We have a turntable disc of 2 mm stainless sheet, 500 mm across, which is too thin to stand on its hub alone. Design the plate that stiffens it from below.

The hub's flange is 178 mm across, with a boss in its middle, 80 mm in diameter and 5 mm high, that must stay free. Countersunk M5 screws hold the disc. Eight sit on a 380 mm circle, the first at 0°, and end in your plate. Six sit on a 160 mm circle, the first at 30°, and pass through it into the hub. Each head reaches 0.5 mm below the disc, and is 6 mm across at the disc's underside.

The table carries 20 kg of jars. Someone may also lean on it with 250 N at a radius of 225 mm. Aim for about 1 kg. Spills can get under the disc. Plan for 300 a year.

About 1 kg rules out a solid plate: 400 mm of 6 mm aluminium would weigh about 2 kg. I cut eight windows between radii of 92 and 180 mm, which brings it to 1.03 kg. They start 3 mm outside the hub's flange, so the seat stays whole.

A 25 mm spoke runs to each outer screw. If one spoke had to carry the leaning hand alone, it would see 250 N × 124 mm / 150 mm³ = 207 MPa at its root. 6061-T6 yields at about 275, and in practice the rim and the disc share the load.

The outer diameter of 400 mm leaves 10 mm of metal outside the thread centres. Both sets of holes open to 6.5 mm, so no screw head touches the plate before it clamps the disc. The 82 mm bore clears the boss by 1 mm all round.

It is laser-cut, drilled and tapped in a jig, then anodised against the spills.

CAD program (OpenSCAD, mm):

```openscad
// Backing plate.

$fn = 96;
eps = 0.01;

INNER_CIRCLE = 160;
INNER_SCREWS = 6;
INNER_START = 30;
OUTER_CIRCLE = 380;
OUTER_SCREWS = 8;
BACKING_D = 400;
BACKING_T = 6;
BACKING_BORE = 82;
BACKING_SINK = 6.5;  // clears the screw heads
// windows between eight spokes
WINDOW_IN = 92;
WINDOW_OUT = 180;
WINDOW_R = 12;
SPOKE_W = 25;
RIM_FN = 360;  // facets of the large circles

function polar(radius, angle) = [radius * cos(angle), radius * sin(angle)];

INNER_HOLES = [for (k = [0 : INNER_SCREWS - 1]) polar(INNER_CIRCLE / 2, INNER_START + k * 360 / INNER_SCREWS)];
OUTER_HOLES = [for (k = [0 : OUTER_SCREWS - 1]) polar(OUTER_CIRCLE / 2, k * 360 / OUTER_SCREWS)];

module windows() {  // a spoke runs to each outer screw
    offset(r = WINDOW_R) offset(delta = -WINDOW_R)
        difference() {
            circle(WINDOW_OUT, $fn = RIM_FN);
            circle(WINDOW_IN, $fn = RIM_FN);
            for (k = [0 : OUTER_SCREWS - 1])
                rotate(k * 360 / OUTER_SCREWS)
                    translate([0, -SPOKE_W / 2])
                        square([BACKING_D / 2, SPOKE_W]);
        }
}

// 90 degree countersink, open at the top face
module countersunk_hole(r, sink_r) {
    rotate_extrude()
        polygon([
            [0, -eps],
            [r, -eps],
            [r, BACKING_T - (sink_r - r)],
            [sink_r + eps, BACKING_T + eps],
            [0, BACKING_T + eps]
        ]);
}

difference() {
    linear_extrude(BACKING_T)
        difference() {
            circle(BACKING_D / 2, $fn = RIM_FN);
            circle(BACKING_BORE / 2, $fn = RIM_FN);
            windows();
            for (p = INNER_HOLES)  // the inner screws pass through to the hub
                translate(p) circle(BACKING_SINK / 2);
        }
    for (p = OUTER_HOLES)  // M5
        translate(p) countersunk_hole(5 / 2, BACKING_SINK / 2);
}
```
